All 230 V parts of a laboratory mixer go into this enclosure, so that a leaking tube can't wet anything live. Only 24 V leaves it.

Datum: the steel base's top face, midway between its four M4 threads at x ±90, y ±21 mm; y points to the rear.

- C14 inlet with switch and fuse: snaps from the rear into a 27.5 × 47.5 mm opening in a 1.5 mm panel, centre x −60, z 30; 32 mm deep with its tabs.
- Potted supply, 109 × 52 × 33.5 mm, M3 threads 80 × 36 mm apart, centre x 23, z 32. It needs air.
- Grommet for the 24 V leads: 10 mm hole, 1.5 mm panel, right end, y 16, z 24.
- M4 earth stud, pressed in; the base, which is painted, is earthed through the box.
- The cover's rear opening, 163 mm wide and 59 mm high, must be closed by the box.

Room: 195 mm wide, 176 mm above z 45; y −32 to 32; 75 mm high. 2,000 a year, 4 to 40 °C.

One galvanised steel sheet, laser cut and bent, makes the roof, four walls and two feet. It is 1.5 mm thick, as the inlet's snaps and the grommet need. The zinc conducts, so earth passes from the stud to the feet without any paint to mask on the box. The base's own paint would stop it there: the base must be masked before painting where the feet stand, 12.5 × 57 mm each, or it isn't reliably earthed.

Apart from small reliefs at its corners, the roof has no opening but the stud's hole, which the stud fills. The base closes the box from below. At 164 × 62 mm the rear wall overlaps the cover's opening by at least 0.5 mm at each side and 3 mm at the top.

Inlet and supply together are 65.5 mm deep, too much for a box 63 mm deep, so they sit side by side with about 15 mm between them for wires. Nine slots of 36 × 2.5 mm lie in the rear wall, where they reach outside air and are too narrow for a finger.

The end walls stop 0.2 mm short of the long ones, and 3 mm reliefs at the upper corners let both pairs of walls fold.

The part in CadQuery (millimetres):

```python
"""Mains box. Roof, four walls and two feet, folded from one sheet."""

import cadquery as cq

BOX_L = 164
BOX_W = 63
BOX_H = 62
BOX_T = 1.5
BOX_R = 1.5
BOX_GAP = 0.2
BOX_FOOT = 14
BOX_SCREWS = (180, 42)
INLET_AT, INLET_CUT = (-60, 30), (27.5, 47.5)  # IEC C14 inlet with switch: along the box, and above the base
VENT_L, VENT_W, VENT_PITCH, VENTS, VENT_AT = 36, 2.5, 7, 9, (30, 32)
SUPPLY_AT = (23, 32)
SUPPLY_SCREWS = (80, 36)
GROMMET_HOLE = 10
GROMMET_AT = (16, 24)
EARTH_AT = (-60, -16)
CLEAR = {3: 3.4, 4: 4.5, 5: 5.5, 8: 9, 12: 13.5}  # clearance holes

BOX_REAR, BOX_FRONT = (cq.Plane((0, side * BOX_W / 2, 0), (-side, 0, 0), (0, side, 0)) for side in (1, -1))
BOX_END = cq.Plane((BOX_L / 2, 0, 0), (0, 1, 0), (1, 0, 0))

bend = BOX_R + BOX_T
wall, toe = BOX_L / 2, BOX_L / 2 + BOX_FOOT

inside = (
    cq.Workplane("XY")
    .box(wall, BOX_W - 2 * BOX_T, BOX_H - BOX_T, centered=(False, True, False))
    .edges("|X and >Z")
    .fillet(BOX_R)
)
reliefs = cq.Workplane("XY", origin=(wall, 0, BOX_H)).box(2 * bend, BOX_W, 2 * bend)  # corner reliefs
end = (
    cq.Workplane("XZ")
    .moveTo(0, BOX_H)
    .lineTo(wall - bend, BOX_H)
    .tangentArcPoint((wall, BOX_H - bend), relative=False)
    .lineTo(wall, bend)
    .tangentArcPoint((wall + BOX_R, BOX_T), relative=False)
    .lineTo(toe, BOX_T)
    .lineTo(toe, 0)
    .lineTo(wall + BOX_R, 0)
    .tangentArcPoint((wall - BOX_T, bend), relative=False)
    .lineTo(wall - BOX_T, BOX_H - bend)
    .tangentArcPoint((wall - bend, BOX_H - BOX_T), relative=False)
    .lineTo(0, BOX_H - BOX_T)
    .close()
    .extrude(BOX_W / 2 - bend, both=True)
)
end_wall = cq.Workplane("XY", origin=(wall - BOX_T, 0, bend)).box(
    BOX_T, BOX_W - 2 * (BOX_T + BOX_GAP), BOX_H - 2 * bend, centered=(False, True, False)
)
box = (
    cq.Workplane("XY")
    .box(wall, BOX_W, BOX_H, centered=(False, True, False))
    .edges("|X and >Z")
    .fillet(bend)
    .cut(inside)
    .cut(reliefs)
    .union(end)
    .union(end_wall)
    .mirror("YZ", union=True)
)

inlet = (
    cq.Workplane(BOX_REAR)
    .center(-INLET_AT[0], INLET_AT[1])
    .rect(*INLET_CUT)
    .extrude(-BOX_T)
    .edges("|Y")
    .fillet(2)
)
vents = (
    cq.Workplane(BOX_REAR)
    .center(-VENT_AT[0], VENT_AT[1])
    .rarray(VENT_PITCH, 1, VENTS, 1)
    .slot2D(VENT_L, VENT_W, 90)
    .extrude(-BOX_T)
)
supply_holes = (
    cq.Workplane(BOX_FRONT)
    .center(*SUPPLY_AT)
    .rarray(*SUPPLY_SCREWS, 2, 2)
    .circle(CLEAR[3] / 2)
    .extrude(-BOX_T)
)
grommet = cq.Workplane(BOX_END).center(*GROMMET_AT).circle(GROMMET_HOLE / 2).extrude(-BOX_T)
box_holes = cq.Workplane("XY").rarray(*BOX_SCREWS, 2, 2).circle(CLEAR[4] / 2).extrude(BOX_H)
earth = cq.Workplane("XY").center(*EARTH_AT).circle(2).extrude(BOX_H)

result = box.cut(inlet).cut(vents).cut(supply_holes).cut(grommet).cut(box_holes).cut(earth)
```
